Room air enters our clean bench through its roof, 1,450 m³/h of it. Design the frame in the roof that carries the intake's layers and still lets the two blowers be lowered in past it.

Datum: the middle of the frame's upper face. Steel side walls stand 650 mm to each side, and steel flanges of the roof 260 to front and rear.

On the frame lies a loose lattice, 1,298 x 518, with three groups of air windows. Each group covers 374 x 438; they are centred at 0 and 416 to each side. Above it come a fleece and a grille, held 6.8 above the frame. The grille's sixteen M4 screws, as (sideways, fore and aft), are at (0, ±251), (±325, ±251), (±640, ±251), (±640, 0) and (±208, ±82.5).

The layers weigh under 10 kg. A blower measures 312 x 295 in plan. 600 a year.

The lattice breathes in three groups, so the frame has three openings, each 380 x 458 mm. They clear every air window, and a 312 x 295 mm blower passes through. Together they give 3 x 0.38 x 0.458 = 0.52 m², so 0.40 m³/s goes through at 0.8 m/s.

Between the openings stand two bars, 36 mm wide, at 208 mm from the middle. They carry the grille's four inner screws, and hold up the lattice where it would otherwise span the whole length. The outer margins are 31 mm at front and rear and 44 mm at the ends, room for the other twelve.

Sixteen 7.1 mm holes take self-clinching M4 standoffs, which set the grille's height and give threads that 1.2 mm sheet could not.

The frame stays flat, 1,300 x 520 mm, because the roof's flanges and the walls stiffen its edges once welded. It is laser-cut from 1.2 mm DC01 and powder coated.

CAD program (OpenSCAD, mm):

```openscad
// Intake frame.

$fn = 96;

WIDTH = 1460;
WALL = 80;
INSIDE = WIDTH - 2 * WALL;
T = 1.2;
GRILLE_W = 518;
GRILLE_ROW = 13;
FIELD = 32;
BAR_X = FIELD / 2 * GRILLE_ROW;
STANDOFF_D = 7.1;
SIDES = [1, -1];  // right, left
GRILLE_HOLES = concat(
    [for (x = [-640, -325, 0, 325, 640], s = SIDES) [x, s * 251]],
    [for (s = SIDES, p = [[640, 0], [BAR_X, 82.5], [BAR_X, -82.5]]) [s * p[0], p[1]]]
);
FIELDS = [for (i = [-1, 0, 1]) [i * 2 * BAR_X, 0]];

module holes(places, d) {
    for (p = places)
        translate(p) circle(d = d);
}

module cutout(places, length, width, r = 3) {
    for (p = places)
        translate(p)
            offset(r = r)
                square([length - 2 * r, width - 2 * r], center = true);
}

module frame() {
    translate([0, 0, -T])
        linear_extrude(height = T)
            difference() {
                square([INSIDE, GRILLE_W + 2], center = true);
                cutout(FIELDS, 2 * BAR_X - 36, GRILLE_W - 60, 5);
                holes(GRILLE_HOLES, STANDOFF_D);
            }
}

frame();
```
